On a measuring buoy, one plate joins the float, a sealed battery tube below and a tower above. Radii are from the axis; "diagonals" means 45°, 135° and so on.

- Float: flat deck out to radius 130, round an opening of radius 99 through which the battery tube hangs and the cables rise. Four M5 rods at radius 115 on the diagonals, each pressing with 400 N. Their 10 mm tubes end up to 3.3 mm above the deck, in weld beads 18 mm wide.
- Battery tube: ABS, its top turned to 139 mm over 6 mm; it hangs from the plate.
- The tube's lid: a 133.6 mm spigot reaching 4 mm down, with a 2.5 mm O-ring round it, and six M5 screws at radius 79, from 15° on.
- Tower: four M6 screws at radius 167 on the diagonals; 170 N upward in all.
- Cables with 11 mm plugs pass at radius 92. Two 22 mm plugs stand on the deck at radius 114, at 27° and 207°.
- Outdoors; 100 a year.

All interfaces lie in two parallel faces, so the plate is routed from 10 mm ASA sheet, which stands sunlight and can be cemented to ABS. Its holes are drilled in a jig.

It is a 248 mm square whose corners run out to 180 mm for the tower's feet. Lifting puts 43 N on each foot, 52 mm outside its rod. The 25 mm of full-thickness plate between the rod's recess and the windows sees under 6 MPa.

The middle is bored to 134 mm. Below is a socket of 139.2 x 5 mm for the tube; above, a recess 1.9 mm deep squeezes the O-ring by 24%. Between them 3.1 mm of plate remains.

Four windows, 130 x 28 mm, pass the cables and clear the two plugs. Recesses of 19 x 4 mm underneath clear the tubes' ends. The M5 and M6 screws go into heat-set inserts, in holes of 6.4 and 8 mm.

The part in build123d (millimetres):

```python
"""Deck plate."""

from build123d import *

CORNERS = (45, 135, 225, 315)
CEMENT = 0.2
PLATE_T, PLATE_HALF = 10, 124
EAR_W, EAR_TIP, EAR_R = 46, 180, 16
FOOT_AT = 167
WINDOW_AT, WINDOW_W, WINDOW_L = 100, 28, 130  # windows that pass the plugs of probes and light
TIE_AT = 115
BEAD_ROOM_D, BEAD_ROOM = 19, 4  # recesses underneath clear the ends of the rods' tubes and their weld beads
SKIM_D, SKIM_L, BORED_D = 139, 5, 134  # the battery tube's turned top: diameter, and length in the plate; the plate's bore
RING_ROOM_D = 141
RING_ROOM = 1.9
BOLT_AT, BOLT_ANGLES = 79, range(15, 360, 60)
PANEL_W = 185
CLEAR = {2.9: 3.2, 4: 4.5, 5: 5.5, 6: 6.6}
INSERTS = {4: (5.6, 8), 5: (6.4, 8), 6: (8, 10)}  # heat-set: hole, length
UP = (Align.CENTER, Align.CENTER, Align.MIN)


def around(angles, place=Location()):
    """One place, repeated at angles about the buoy's axis."""
    return [Rot(0, 0, a) * place for a in angles]


def deck_plate_outline():
    with BuildSketch(mode=Mode.PRIVATE) as outline:
        Rectangle(2 * PLATE_HALF, 2 * PLATE_HALF)
        for angle in CORNERS[:2]:
            RectangleRounded(2 * EAR_TIP, EAR_W, EAR_R, rotation=angle)
        roots = [v for v in outline.vertices() if abs(max(abs(v.X), abs(v.Y)) - PLATE_HALF) < 0.01 and min(abs(v.X), abs(v.Y)) < PANEL_W / 2]
        fillet(roots, 5)
    return outline.sketch


def deck_plate_holes():
    """(place with z outward, diameter, depth) for the lid's inserts, the tie rods and the feet's inserts."""
    rings = ((BOLT_ANGLES, BOLT_AT, INSERTS[5][0]), (CORNERS, TIE_AT, CLEAR[5]), (CORNERS, FOOT_AT, INSERTS[6][0]))
    return [(p, d, PLATE_T + 2) for angles, at, d in rings for p in around(angles, Pos(at, 0, PLATE_T))]


outline = deck_plate_outline()
with BuildPart() as plate:
    with BuildSketch():
        add(outline)
        Circle(BORED_D / 2, mode=Mode.SUBTRACT)
        with PolarLocations(WINDOW_AT, 4):
            SlotOverall(WINDOW_L, WINDOW_W, rotation=90, mode=Mode.SUBTRACT)
    extrude(amount=PLATE_T)
    Cylinder((SKIM_D + CEMENT) / 2, SKIM_L, align=UP, mode=Mode.SUBTRACT)
    with PolarLocations(TIE_AT, 4, CORNERS[0]):
        Cylinder(BEAD_ROOM_D / 2, BEAD_ROOM, align=UP, mode=Mode.SUBTRACT)
    with Locations((0, 0, PLATE_T)):
        Hole(RING_ROOM_D / 2, RING_ROOM)
    for place, d, depth in deck_plate_holes():
        with Locations(place):
            Hole(d / 2, depth)

result = plate.part
```
